A hinged bail keeps a light strip of sample wells from lifting, and this piece is the arm at one of its ends; 2,000 are needed a year. Measure from the pivot axis, at the middle of the strip's length. The pivot is a groove 1.4 mm square under a bar that ends 57 mm along. The strip's centreline lies 13.4 mm to the side; its end ear, 3.2 mm wide, spans 54 to 61 mm along, and its top is 21.4 mm up. A cover round the strip, centred on it, is 23 mm wide at its foot, with sides leaning in 7° and a top 17.3 mm up. Beyond it hangs a 30 g weight, 36.5 mm to the side and 17.9 mm up; its end face is 56 mm along, with a bore 1.3 mm wide and 9.5 mm deep. The bail swings open by 98°, is lifted with under 1 N, and is wiped with ethanol.

The arm has to be hinge, hold-down and link to the weight, and a single bent wire is all three. Stainless 304 of 1.2 mm bears the ethanol, turns in the 1.4 mm groove and enters the 1.3 mm bore.

Both ends are 12 mm stubs parallel to the pivot: 10 mm lies under the hinge bar, and 9 mm goes into the weight. Between them the wire stays in one plane, 59 mm along, where it crosses the ear.

From the pivot it rises 22 mm, leaning 8° to follow the cover's side. It then runs level, so its underside meets the ear at 21.4 mm. Past the ear it drops 4.1 mm, just enough to lie on the cover's top, and goes on to the weight.

The lever works in our favour: if the strip starts to lift, 0.3 N at 36.5 mm gives about 0.8 N at 13.4 mm, shared by the bail's two ends. All bends have a centreline radius of 2.4 mm, twice the wire, so one forming pin serves.

The part in CadQuery (millimetres):

```python
"""Outer bail wire."""

import cadquery as cq

WIRE_D = 1.2
WIRE_R = 2.4
BAIL_Y = 59
BAIL_STUB = 12
BAIL = [(0, 0), (-3.1, 22), (-17.5, 22), (-19.5, 17.9), (-36.5, 17.9)]


def bail_path(end):
    """The corners of the wire at the front (-1) or back (1) end of a bail, from its pivot to the weight."""
    y, inner = end * BAIL_Y, end * (BAIL_Y - BAIL_STUB)
    return [(0, inner, 0), *((x, y, z) for x, z in BAIL), (BAIL[-1][0], inner, BAIL[-1][1])]


end = -1

corners = bail_path(end)
path = cq.Wire.makePolygon([cq.Vector(*p) for p in corners]).fillet(WIRE_R)

result = cq.Workplane("XZ", origin=corners[0]).circle(WIRE_D / 2).sweep(path)
```
